- Carries a mitre gear at one end and a toothed-belt pulley at the other, in a robot's wrist.
- All places run from the point where the two gear axes meet.
- Gear: 15 mm bore with a 5 mm keyway, from 24 to 44.5 mm. Its teeth are spiral, and in one direction they pull it toward the shaft's end with up to 160 N. Only the press fit of its P7 bore holds it.
- Two ball bearings, 25 mm bore and 12 mm wide, at 50 and 122 mm. A separate sleeve fills the gap between their inner rings, which are 32 mm across outside.
- A shim of about 0.5 mm, next to the first bearing, sets the gear's mesh.
- Pulley: 20 mm bore with a 6 mm keyway, from 134 to 160 mm. It must be clamped endways against the bearings.
- Torque up to 23 Nm, at up to 3400 rpm, in both directions.
- 400 a year.

One pull at the pulley end should clamp bearings, sleeve and pulley. A collar 31 mm across, from 44.5 to 49.5 mm, is the fixed stop. The gear's back rests on one side of it; shim, bearings, sleeve and pulley stack up on the other. At 31 mm it presses only on the bearing's inner ring.

The 25 mm seat ends at 133.5 mm and the shaft at 159.5 mm, each half a millimetre short. The pulley therefore presses on the bearing, and the washer on the pulley. An M6 thread in the end takes the screw.

The gear seat is the weakest place. Counting only the 12 mm core beside its 3 mm keyseat, 23 Nm gives about 68 MPa in shear. Heat-treated 42CrMo4 stands that in both directions. The shaft is turned, and the seats of gear and bearings are ground, because their runout goes straight into the mesh. The gear's seat must not be ground below 15 mm: the P7 bore then grips it by at least 0.01 mm, which holds the gear against its pull.

The 25 mm seat has a relief at the collar: a groove 2 mm wide and 0.3 mm deep, from 49.5 to 51.5 mm. Without it the grinding wheel would leave a radius of a few tenths there. The shim clears the seat by only about 0.05 mm all round, so it would ride up on the radius instead of lying flat. The gear's side of the collar needs no groove: a 0.5 mm chamfer in the gear's bore clears a radius of up to 0.4 mm.

The model, in CadQuery:

```python
"""Long pinion shaft."""

import math
import cadquery as cq

PLAY = 0.05
A5_FACE = -114

FORK_IN = 84
A5_ROOM = 2 - A5_FACE - FORK_IN
CARTRIDGE_NOSE = 50
CARTRIDGE_END = 102
MITRE_BACK = 45

KEYS = {15: (5, 5, 3, 18), 20: (6, 6, 3.5, 18)}


def keyseat(d, at):
    width, _, depth, length = KEYS[d]
    return (
        cq.Workplane("YZ", origin=(d / 2 - depth, 0, at))
        .slot2D(length, width, 90)
        .extrude(depth + 0.1)
    )


def turned(profile):
    """A profile of corners (r, z) revolved about the Z axis."""
    return cq.Workplane("XZ").polyline(profile).close().revolve(360, (0, 0, 0), (0, 1, 0))


def tapped_m6(top, floor):
    """An M6 hole, full size from top to floor, with the tap drill's run-out and point below."""
    core, past = 5, 3
    point = core / 2 * math.tan(math.radians(20))
    return turned([
        (0, top),
        (3, top),
        (3, floor),
        (core / 2, floor),
        (core / 2, floor - past),
        (0, floor - past - point),
    ])


INNER_D = 15
SHIM_T = 0.5
MITRE_FRONT = 24
PULLEY_W = 22
PULLEY_BOSS = 4
PULLEY_SEAT = PULLEY_BOSS + PULLEY_W - 0.5
MITRE_HUB = MITRE_BACK - SHIM_T
MITRE_KEY = (MITRE_FRONT + MITRE_HUB) / 2


def pinion_shaft(longer=0):
    edge = 0.5
    inner_r, collar_r, bearing_r, pulley_r = INNER_D / 2, 31 / 2, 25 / 2, (20 - PLAY) / 2
    relief_r = 24.4 / 2
    collar_end = CARTRIDGE_NOSE - SHIM_T
    shoulder = CARTRIDGE_END + longer - 0.5
    end = CARTRIDGE_END + longer + PULLEY_SEAT

    body = turned([
        (0, MITRE_FRONT),
        (inner_r - edge, MITRE_FRONT),
        (inner_r, MITRE_FRONT + edge),
        (inner_r, MITRE_HUB),
        (collar_r - edge, MITRE_HUB),
        (collar_r, MITRE_HUB + edge),
        (collar_r, collar_end - edge),
        (collar_r - edge, collar_end),
        # the grinding wheel runs out in the relief, so that the shim lies flat
        (relief_r, collar_end),
        (relief_r, collar_end + 2),
        (bearing_r, collar_end + 2),
        (bearing_r, shoulder - edge),
        (bearing_r - edge, shoulder),
        (pulley_r, shoulder),
        (pulley_r, end - edge),
        (pulley_r - edge, end),
        (0, end),
    ])
    return (
        body
        .cut(keyseat(INNER_D, MITRE_KEY))
        .cut(keyseat(20, CARTRIDGE_END + longer + 14))
        .cut(tapped_m6(end, end - 14))
    )


result = pinion_shaft(A5_ROOM)
```
